- Closes the controller box that a prosthesis wearer carries on his belt.
- Datum: the middle of the box's rim. The rim is 66 × 71 mm outside with 6 mm corners; its wall is 2.5 mm. Beyond one 66 mm side the box's closed front, its hood, runs on for another 9 mm, level with the rim.
- Four pillars, 6.4 mm across and level with the rim, stand at ±28 and ±30.5 mm. They take 2.9 mm tapping screws with heads 5.5 mm across and 2.3 mm high.
- Plugs and wires over the middle of the circuit board need room up to 1 mm above the rim.
- The lid may stand 6 mm above the rim. Clothing slides over it, so nothing should catch.
- It must find its place before the screws go in. Knocks, sweat, dust.
- Five a year.

Five lids a year do not justify a mould, and the shape has detail on both faces, so it is sintered in PA12 and dyed grey.

The plate is 4 mm thick and follows the rim. Inside a 10 mm border it is hollowed by 1.5 mm, which gives the wires their room and leaves 2.5 mm of cover.

A skirt 1.5 mm thick reaches 2 mm into the box with 0.3 mm of play, and locates the lid. It is cut away round the four pillars.

The screw heads lie in open notches at the corners, 2.5 mm deep, so they stay just below the surface. Under each head 1.5 mm of nylon remains, directly on its pillar. The upper edge of the outline has a 2 mm radius so that clothing slides over it. That radius does not reach into the notches, whose edges, if left square, would catch clothing at the four corners. Their upper edges are therefore rounded to 0.5 mm, down to the floor at both ends. The outer edge of each floor is rounded as much with a file before the lid is dyed.

The part in build123d (millimetres):

```python
"""Box lid, as it lies on the box. The origin is the middle of the box's 66 x 80 back, with z outward and the hood at +y: the middle of the rim is at (0, -4.5, 36)."""

import math
from build123d import *

CLEAR = {2: 2.4, 2.5: 2.9, 3: 3.4, 4: 4.5, 5: 5.5, 6: 6.6, 10: 11}
BOX_SIZE = (66, 80, 36)
BOX_R = 6
BOX_WALL = 2.5
BOX_HOOD = 9
BOX_LID_T = 4
LID_BORDER = 10
BOX_PILLARS = [(x, y) for x in (-28, 28) for y in (-35, 26)]
PILLAR_D = 6.4
LID_SINK = 2.5
LID_SINK_D = 6
DOWN = (Align.CENTER, Align.CENTER, Align.MAX)


def slab(plane, x0, x1, y0, y1, r=0):
    with BuildSketch(plane) as sketch:
        with Locations(((x0 + x1) / 2, (y0 + y1) / 2)):
            RectangleRounded(x1 - x0, y1 - y0, r) if r else Rectangle(x1 - x0, y1 - y0)
    return sketch.sketch


def drilled(d, depth):
    Cylinder(d / 2, depth, align=DOWN, mode=Mode.SUBTRACT)


def lid_outline(z, less=0):
    w, h, _ = BOX_SIZE
    return slab(Plane.XY.offset(z), less - w / 2, w / 2 - less, less - h / 2, h / 2 - BOX_HOOD - less, max(BOX_R - less, 1))


deep = BOX_SIZE[2]
with BuildPart() as lid:
    extrude(lid_outline(deep + BOX_LID_T - LID_SINK), LID_SINK)
    fillet(lid.edges().group_by(Axis.Z)[-1], 2)
    for x, y in BOX_PILLARS:  # the screws' heads lie in notches at the corners
        with BuildSketch(Plane.XY.offset(deep + BOX_LID_T)):
            with Locations((x + math.copysign(LID_SINK_D, x), y + math.copysign(LID_SINK_D, y))):
                RectangleRounded(3 * LID_SINK_D, 3 * LID_SINK_D, LID_SINK_D / 2)
        extrude(amount=-LID_SINK, mode=Mode.SUBTRACT)
    fillet(lid.edges().filter_by(GeomType.CIRCLE).group_by(Axis.Z)[-1], 0.5)  # runs on from each notch's arc to both its ends, so that clothing slides over
    extrude(lid_outline(deep), BOX_LID_T - LID_SINK)  # the notches' floors, whose outer edges are rounded with a file
    extrude(lid_outline(deep, BOX_WALL + 0.3), -2)
    extrude(lid_outline(deep, BOX_WALL + 1.8), -2, mode=Mode.SUBTRACT)
    extrude(lid_outline(deep, LID_BORDER), BOX_LID_T - BOX_WALL, mode=Mode.SUBTRACT)  # headroom for the plugs
    with Locations(*[(x, y, deep) for x, y in BOX_PILLARS]):
        drilled(PILLAR_D + 3, 2)
    with Locations(*[(x, y, deep + BOX_LID_T) for x, y in BOX_PILLARS]):
        drilled(CLEAR[3], BOX_LID_T)

result = lid.part
```
